Each end of a busbar support's beam is fixed to a cubicle frame by this part. The same part must serve the left and the right end.

Measured from the frame's face, midway between its two screws:
- The frame screws are M6, one above the other, 50 mm apart. They may be 1 mm out of place.
- The beam ends in an upright tab, 28 mm wide, square to the frame's face. The tab's outer face is 22 mm inboard of the screws. Its M6 bolt lies 44 mm in front of the frame and 23.5 mm below the midpoint; the tab ends 10 mm above the bolt. It rises from the beam's deck, whose underside is 21.5 mm below the bolt; the flanges under the deck stop 11.5 mm short of the tab's outer face.
- The beam's end weighs 220 N. The part should also be stiff when a fitter pushes along the beam.
- An earth lug with a 6.4 mm hole needs an M6 thread.
- Indoor use; it is in the earth path. 6,000 a year.

Two flat faces at right angles suggest a bent sheet part: a web for the tab and an ear for the frame. It is 2 mm S235, zinc-plated, and 6,000 a year can carry a progressive die.

- The web is symmetric about mid-height, with 7 mm bolt holes 23.5 mm above and below. Turned over, the part fits the other end.
- Between them a collar, 2 mm proud, gives the M6 earth thread 4 mm of length. It clears the tab's top.
- The ear's 8.5 mm holes let the screws, with washers, float 1.25 mm each way.
- Lips 11 mm high along the web's top and bottom make it more than 15 times as stiff against a push along the beam. The ear's bend stays plain sheet and is the weak place. The lower lip passes 2 mm under the beam's deck and ends 2.5 mm short of its flanges.
- The ear is 75 mm high on a 98 mm web, so its bend stays clear of the lips' bends. Outer corners are clipped.

CAD program (OpenSCAD, mm):

```openscad
// Bracket. The web's outer face is x = 0 and the lips point to +x. Turned over, it serves the other end.
// The frame's face is y = 44; its screws are at x = -20, and z = 0 is midway between them.

$fn = 96;

THREAD = 6;
CLIP = 3;
BOLT_HOLE = 7;
CHANNEL_L = 506;
BRACKET_T = 2;
BRACKET_R = 2;
BRACKET_H = 98;
LIP = 11;
WEB_FRONT = -30;
WEB_BACK = 38;
WEB_HOLE_Z = 23.5;
COLLAR_H = 2;
EAR_Y = 42;
EAR_W = 28;
EAR_H = 75;
EAR_ROOT_R = 1.5;
FRAME_SPAN = 550;
FRAME_PITCH = 50;
FRAME_HOLE = 8.5;  // round the frame's M6 screws, the holes take up the span's scatter
BRACKET_X = CHANNEL_L / 2 + BRACKET_T;
EAR_HOLE_X = FRAME_SPAN / 2 - BRACKET_X;
eps = 0.01;

module rounded_rectangle(width, height, radius) {
    offset(r = radius)
        square([width - 2 * radius, height - 2 * radius], center = true);
}

// A strip bent to a U, by its outside sizes; its back lies on y = 0.
module u_section(width, height, t, radius) {
    intersection() {
        translate([0, height])
            difference() {
                rounded_rectangle(width, 2 * height, radius + t);
                rounded_rectangle(width - 2 * t, 2 * (height - t), radius);
            }
        translate([-width / 2, 0])
            square([width, height]);
    }
}

function bend(r, from, to) =
    let (n = $fn / 4)
    [for (i = [0 : n])
        let (a = from + (to - from) * i / n)
        [-BRACKET_R + r * cos(a), EAR_Y - BRACKET_R + r * sin(a)]];

// The ear's profile; its foot reaches into the web.
module ear() {
    polygon(concat(
        [[0, WEB_BACK - BRACKET_T], [BRACKET_T, WEB_BACK - BRACKET_T]],
        bend(BRACKET_R + BRACKET_T, 0, 90),
        [[-EAR_W, EAR_Y + BRACKET_T], [-EAR_W, EAR_Y]],
        bend(BRACKET_R, 90, 0)
    ));
}

module ear_root() {
    translate([0, WEB_BACK, EAR_H / 2])
        rotate([90, 0, 90])
            linear_extrude(BRACKET_T)
                difference() {
                    translate([-eps, -eps])
                        square(EAR_ROOT_R + eps);
                    translate([EAR_ROOT_R, EAR_ROOT_R])
                        circle(EAR_ROOT_R);
                }
}

// Cuts a corner that points to +x, +y.
module corner_clip(length) {
    linear_extrude(length + 2 * eps, center = true)
        polygon([[eps, -CLIP - eps], [eps, eps], [-CLIP - eps, eps]]);
}

module bracket() {
    difference() {
        union() {
            translate([0, WEB_FRONT, 0])
                rotate([-90, -90, 0])
                    linear_extrude(WEB_BACK - WEB_FRONT)
                        u_section(BRACKET_H, LIP, BRACKET_T, BRACKET_R);
            linear_extrude(EAR_H, center = true)
                ear();
            for (m = [0, 1])
                mirror([0, 0, m])
                    ear_root();
            // M6 collar for an earth lug, between the two bolt holes
            rotate([0, 90, 0])
                cylinder(d = THREAD + BRACKET_T, h = BRACKET_T + COLLAR_H);
        }

        // lip corners
        translate([LIP, WEB_BACK, 0])
            corner_clip(BRACKET_H);
        translate([LIP, WEB_FRONT, 0])
            mirror([0, 1, 0])
                corner_clip(BRACKET_H);

        // ear corners
        for (m = [0, 1])
            mirror([0, 0, m])
                translate([-EAR_W, EAR_Y + BRACKET_T / 2, EAR_H / 2])
                    mirror([1, 0, 0])
                        rotate([90, 0, 0])
                            corner_clip(BRACKET_T);

        // frame holes
        for (z = [-FRAME_PITCH / 2, FRAME_PITCH / 2])
            translate([-EAR_HOLE_X, EAR_Y - eps, z])
                rotate([-90, 0, 0])
                    cylinder(d = FRAME_HOLE, h = BRACKET_T + 2 * eps);

        // earth lug's thread
        translate([-eps, 0, 0])
            rotate([0, 90, 0])
                cylinder(d = THREAD, h = BRACKET_T + COLLAR_H + 2 * eps);

        // bolt holes
        for (z = [-WEB_HOLE_Z, WEB_HOLE_Z])
            translate([-eps, 0, z])
                rotate([0, 90, 0])
                    cylinder(d = BOLT_HOLE, h = BRACKET_T + 2 * eps);
    }
}

bracket();
```
